- Stiffens the open edge of a removable 3 mm ABS side cover on a robot's base, and carries the pegs and plugs by which the cover locates on the fixed hood.
- The cover's edge is an arch about 750 mm long and 240 high, open below. The rib is bonded inside it, 1.5 mm from the hood's own rib.
- Datum: a point 368 mm behind the cover's nose end and 8 mm above its lower rim. Angles run from the tail, over the top, to the nose.
- Four 6 mm steel pegs at 5, 50, 130 and 175 degrees, each 14 mm inside the hood's inner skin.
- Two sensor plugs on the same line at 15 and 165 degrees: 12 mm neck, 16 mm body behind.
- Load: the cover with its trims, up to 2 kg, shaken on rough ground.
- 100 a year.

The rib has to follow a formed ABS skin and be glued to it, so I make it of ABS too: one adhesive suits both, and they expand alike. It is flat, so a CNC router cuts it from 6 mm sheet with all its holes in one clamping, and the pegs' places depend on no second setting. A laser won't do: ABS this thick melts and catches fire at the cut, and its fumes hold hydrogen cyanide.

The band is 26 mm deep. With the peg line 14 mm inside the skin, the holes lie close to its middle, and a 16 mm plug body still has about 5 mm of band on each side.

The outer edge follows the cover's inner skin with 0.1 mm left for glue. I take that outline at the rib's outboard face, where the cover is narrowest, so the rib slides in without trimming. The cover widens toward its open edge, so at the inboard face the gap has grown to between 1 and 1.6 mm. The adhesive must fill that: a methacrylate does, a thin solvent cement doesn't.

The peg holes are 6.1 mm, for bonded pegs, and 6 mm of thickness holds them square. The plugs get 12 mm holes. Both ends stop 8 mm above the rim.

The model, in FreeCAD:

```python
"""Pod rib; the pod is the side cover. Its y and z are the robot's: z = 0 is the ground, +Y the tail.
It is drawn from x = 0 to 6; x = 0 is the left rib's inboard face, which stands 204.5 mm from the robot's middle.
The brief's datum is at y = 0, z = 80."""

import math
import FreeCAD as App
import Part
from FreeCAD import Vector

RIM_Z = 72
SEAM_X = 203
BOND = 0.1
HOOD_WALL = 3
POD_WALL = 3
ARCH = [(-1, 0), (-0.989, 0.2), (-0.958, 0.39), (-0.888, 0.57), (-0.76, 0.725), (-0.55, 0.865), (-0.28, 0.962), (0, 1),
        (0.28, 0.98), (0.55, 0.895), (0.76, 0.75), (0.888, 0.585), (0.958, 0.4), (0.989, 0.205), (1, 0)]
HOOD_ROWS = [(0, 0, -390, 393, 317, 0), (105, 0, -384, 391, 316, 3), (210, 0, -367, 383, 313, 6)]
POD_ROWS = [(196, 0, -370, 385, 315, 10), (228, 0.8, -363, 376, 308, 17), (255, 2, -352, 362, 293, 30), (276, 3.3, -339, 345, 272, 46),
            (291, 4.4, -319, 320, 245, 65), (300, 5.2, -290, 287, 210, 79), (304, 5.6, -250, 245, 170, 87)]


def tan(degrees):
    return math.tan(math.radians(degrees))


def polar(r, degrees):
    return r * math.cos(math.radians(degrees)), r * math.sin(math.radians(degrees))


def grown(points, by):
    """An outline that runs clockwise, moved outward."""
    n, out = len(points), []
    for k, (u, v) in enumerate(points):
        a, b = points[max(k - 1, 0)], points[min(k + 1, n - 1)]
        du, dv = b[0] - a[0], b[1] - a[1]
        out.append((u - by * dv / math.hypot(du, dv), v + by * du / math.hypot(du, dv)))
    return out


def spline(points, **options):
    curve = Part.BSplineCurve()
    curve.interpolate(Points=points, **options)
    return curve.toShape()


def base_section(row, off, side=1):
    """One arch of the base, off outside the skin. It runs on below the rim."""
    x, lean, nose, tail, top, slope = row
    along, across = polar(off, slope)
    line = [(-u * nose if u < 0 else u * tail, RIM_Z + w * (top - RIM_Z)) for u, w in ARCH]
    line = grown([(nose - 2, RIM_Z - 40), *line, (tail + 2, RIM_Z - 40)], along)
    points = [Vector(side * (x + across - (z - RIM_Z) * tan(lean)), y, z) for y, z in line]
    arch = spline(points, Parameters=[float(k) for k in range(len(points))])
    return Part.Wire([arch, Part.makeLine(points[-1], points[0])])


def loft(sections):
    """A smooth solid through the sections, of degree 8 at most."""
    return Part.makeLoft(sections, True, False, False, 8)


def hood_body(off=0):
    return loft([base_section(r, off, -1) for r in HOOD_ROWS[:0:-1]] + [base_section(r, off) for r in HOOD_ROWS])


def pod_body(off=0):
    return loft([base_section(r, off) for r in POD_ROWS])


def on_skin(body, start, way):
    """The point on a body's skin where a line from inside leaves it."""
    inside = body.common(Part.makeLine(start, start + way * 1000))
    return max((v.Point for v in inside.Vertexes), key=lambda p: p.dot(way))


RIB_T, RIB_DEPTH, RIB_GAP, RIB_ANGLES = 6, 26, 1.5, range(180, -1, -5)
PEG_ANGLES = (175, 130, 50, 5)
PEG_IN = 14
PEG_D = 6
POD_RIB_X = SEAM_X + RIB_GAP
POD_PLUG_ANGLES = (165, 15)
POD_PLUG_HOLE = 12


def under_skin(body, x, angles):
    return [on_skin(body, Vector(x, 0, RIM_Z + 8), Vector(0, *polar(1, a))) for a in angles]


def on_rib(angles):
    line = grown([(p.y, p.z) for p in under_skin(hood_body(-HOOD_WALL - BOND), SEAM_X, RIB_ANGLES)], -PEG_IN)
    return [tuple(round(v) for v in line[RIB_ANGLES.index(a)]) for a in angles]


def pegs():
    return on_rib(PEG_ANGLES)


def circles(d, points):
    """Round holes through the rib."""
    return [Part.makeCylinder(d / 2, RIB_T, Vector(0, y, z), Vector(1, 0, 0)) for y, z in points]


body = pod_body(-POD_WALL - BOND)
x = POD_RIB_X
hole = PEG_D + BOND

skin = [(p.y, p.z) for p in under_skin(body, x + RIB_T, RIB_ANGLES)]
lines = [[Vector(0, y, RIM_Z + 8 if k in (0, len(skin) - 1) else z) for k, (y, z) in enumerate(grown(skin, off))]
         for off in (0, -RIB_DEPTH)]
outline = Part.Wire([
    spline(lines[0]),
    Part.makeLine(lines[0][-1], lines[1][-1]),
    spline(lines[1]),
    Part.makeLine(lines[1][0], lines[0][0]),
])
piece = Part.Face(outline).extrude(Vector(RIB_T, 0, 0))
piece = piece.cut(circles(hole, pegs()) + circles(POD_PLUG_HOLE, on_rib(POD_PLUG_ANGLES)))

result = piece
Part.show(result)
```
